Two of these plates, 38 mm apart on M3 posts, form the arch that rolls a camera from -15 to 17 degrees about a fore-and-aft axis. From that axis, 9 mm bearings sit at 126.5 mm radius, 35 degrees either side of the top, and at 96.5 mm, 25 degrees either side; a 174 mm wide cradle swings between the legs, 3 mm thick brackets with 8 mm tabs at heights of -7 and 10 mm join the plates from 102 to 105 mm out, and a servo tied to one leg lies against its edge at 105 mm. The cradle's far arm, 82 to 87 mm out, must be stopped where its edge stands about 8.8 mm above the axis; each plate carries 26 N in a hard landing, in dry air, and 400 a year are needed.

The bearings touch at 126.5 - 4.5 = 122 mm and 96.5 + 4.5 = 101 mm, so those are the track radii. The outer track runs to about 59 degrees from the top, because an upper bearing gets to 35 + 17 = 52.

The legs' inner edges stand at 90 mm, 3 mm clear of the cradle. On the far leg a nose reaches in to 83 mm, so the arm meets its flat over 2.6 mm, beside the rounded corner. A 2 mm notch in the near leg sinks a cable tie.

The plate is 2 mm 6061, with eight truss windows to lighten the arch and one more in each leg; a tie passes through the one beside the servo. Slots of 3.3 × 8.3 mm, with cutter reliefs in their corners, let the bracket tabs settle in line before the epoxy sets.

Routing finishes both tracks in one set-up, so they share a centre. That matters more here than cutting speed. The plate is anodised dark grey.

CAD program (CadQuery, mm):

```python
"""Arch plate, drawn flat: the roll axis is Z, X runs out to the far leg (y in the comments) and Y is height."""

from math import atan2, cos, degrees, hypot, radians, sin, sqrt
import cadquery as cq

AXIS_Z = 86  # height of the roll and tilt axes above the lower ends of the cradle's arms; in this sketch they cross at the origin
TILT_RANGE = [-30, 90]  # lens up, lens straight down against the stop
M3_CLEAR = 3.2
PLATE, ARCH_GAP = 2, 38
ARCH_OUT, ARCH_IN = 122, 101
LEG_IN, LEG_OUT, LEG_SEAT = 90, 108, 105  # y of the leg's edges; the roll servo lies on LEG_SEAT
LEG_STEP, LEG_HEEL, LEG_TIP = (26, 31), -14, -25  # heights from the axis
STANDOFF_R, STANDOFF_ANGLES = 116.5, (0, 39, 53)
LEG_STANDOFF = (94.5, 40.5)
TRUSS = [  # windows, as (radius, angle from the top)
    [(106, 1.5), (106, 20), (119.5, 9.5)],
    [(118, 13.5), (118, 35), (104, 24)],
    [(106, 28), (106, 43), (114.5, 35.5)],
    [(118, 42), (118, 50), (105.5, 52), (105.5, 46.5)],
]
TIE_WINDOW = (95, 99.5, 15, 25)  # y from, y to, height from, height to
NOTCH_DEPTH, NOTCH_W, NOTCH_R, NOTCH_AT = 2, 8.8, 1.6, 10  # keeps the low tie away from the turning horn
STOP_Y, STOP_H = 83, 6  # a nose on the far leg stops the tilt arm before the tray can reach the pack
CORNER_R = 1.4
BRACKET_T = 3
TAB_L, TAB_AT, TAB_PLAY, RELIEF_R = 8, (-7, 10), 0.3, 0.8  # the tabs are bonded with epoxy
TUBE_X = -14
RING_R = 13
TUBE_Z = RING_R
ARM_HEAD_R = 12


def polar(radius, angle):
    """(y, height above the roll axis) at an angle from the top."""
    return radius * sin(radians(angle)), radius * cos(radians(angle))


def mirrored(points):
    """The points, followed by their mirror images in reverse order."""
    return [*points, *[(-a, b) for a, b in reversed(points) if a]]


BELT_POSTS = mirrored([polar(STANDOFF_R, -angle) for angle in reversed(STANDOFF_ANGLES)])
STANDOFFS = BELT_POSTS + mirrored([LEG_STANDOFF])
ARM_DROP = (TUBE_X, TUBE_Z - AXIS_Z)
ARM_LEAN, ARM_SPREAD = degrees(atan2(ARM_DROP[1], ARM_DROP[0])), degrees(atan2(RING_R - ARM_HEAD_R, hypot(*ARM_DROP)))
STOP_FLANK = radians(ARM_LEAN + 90 + ARM_SPREAD + TILT_RANGE[1])  # the way that the arm's rear edge looks at full tilt
STOP_Z = (ARM_HEAD_R - ARCH_GAP / 2 * cos(STOP_FLANK)) / sin(STOP_FLANK)

crest, crook = sqrt(ARCH_OUT ** 2 - LEG_SEAT ** 2), sqrt(ARCH_IN ** 2 - LEG_IN ** 2)
leg = [(LEG_SEAT, LEG_STEP[1]), (LEG_OUT, LEG_STEP[0]), (LEG_OUT, LEG_HEEL), (LEG_IN + 5, LEG_TIP), (LEG_IN, LEG_TIP)]
plate = (
    cq.Workplane("XY")
    .moveTo(-LEG_SEAT, crest)
    .threePointArc((0, ARCH_OUT), (LEG_SEAT, crest))
    .polyline([*leg, (LEG_IN, crook)], includeCurrent=True)
    .threePointArc((0, ARCH_IN), (-LEG_IN, crook))
    .polyline([(-a, b) for a, b in reversed(leg)], includeCurrent=True)
    .close()
    .extrude(PLATE)
    .edges("|Z")
    .fillet(2 * CORNER_R)
)

windows = cq.Workplane("XY")
for corners in TRUSS:
    windows = windows.polyline([polar(*corner) for corner in corners]).close()
y0, y1, z0, z1 = TIE_WINDOW
windows = windows.polyline([(y0, z0), (y1, z0), (y1, z1), (y0, z1)]).close()
windows = windows.extrude(PLATE).edges("|Z").fillet(CORNER_R)
plate = plate.cut(windows).cut(windows.mirror("YZ"))

# slots for the brackets, with cutter reliefs
wide, long, inset = BRACKET_T + TAB_PLAY, TAB_L + TAB_PLAY, 0.6 * RELIEF_R
slot = (
    cq.Workplane("XY")
    .rect(wide, long)
    .extrude(PLATE)
    .rarray(wide - 2 * inset, long - 2 * inset, 2, 2)
    .circle(RELIEF_R)
    .extrude(PLATE)
)
for y, z in mirrored([(LEG_SEAT - BRACKET_T / 2, z) for z in TAB_AT]):
    plate = plate.cut(slot.translate((y, z, 0)))

notch = (
    cq.Workplane("XY", origin=(-LEG_IN, NOTCH_AT, 0))
    .rect(2 * NOTCH_DEPTH, NOTCH_W)
    .extrude(PLATE)
    .edges("|Z")
    .fillet(NOTCH_R)
)
stop = (
    cq.Workplane("XY")
    .polyline([(STOP_Y, STOP_Z), (LEG_IN, STOP_Z), (LEG_IN, STOP_Z + STOP_H + LEG_IN - STOP_Y), (STOP_Y, STOP_Z + STOP_H)])
    .close()
    .extrude(PLATE)
)
plate = (
    plate.cut(notch)
    .union(stop)
    .edges("|Z")
    .edges(cq.selectors.BoxSelector((STOP_Y - 1, 0, -1), (LEG_IN + 1, LEG_STEP[0], PLATE + 1)))
    .fillet(CORNER_R)
)
plate = plate.cut(cq.Workplane("XY").pushPoints(STANDOFFS).circle(M3_CLEAR / 2).extrude(PLATE))

result = plate
```
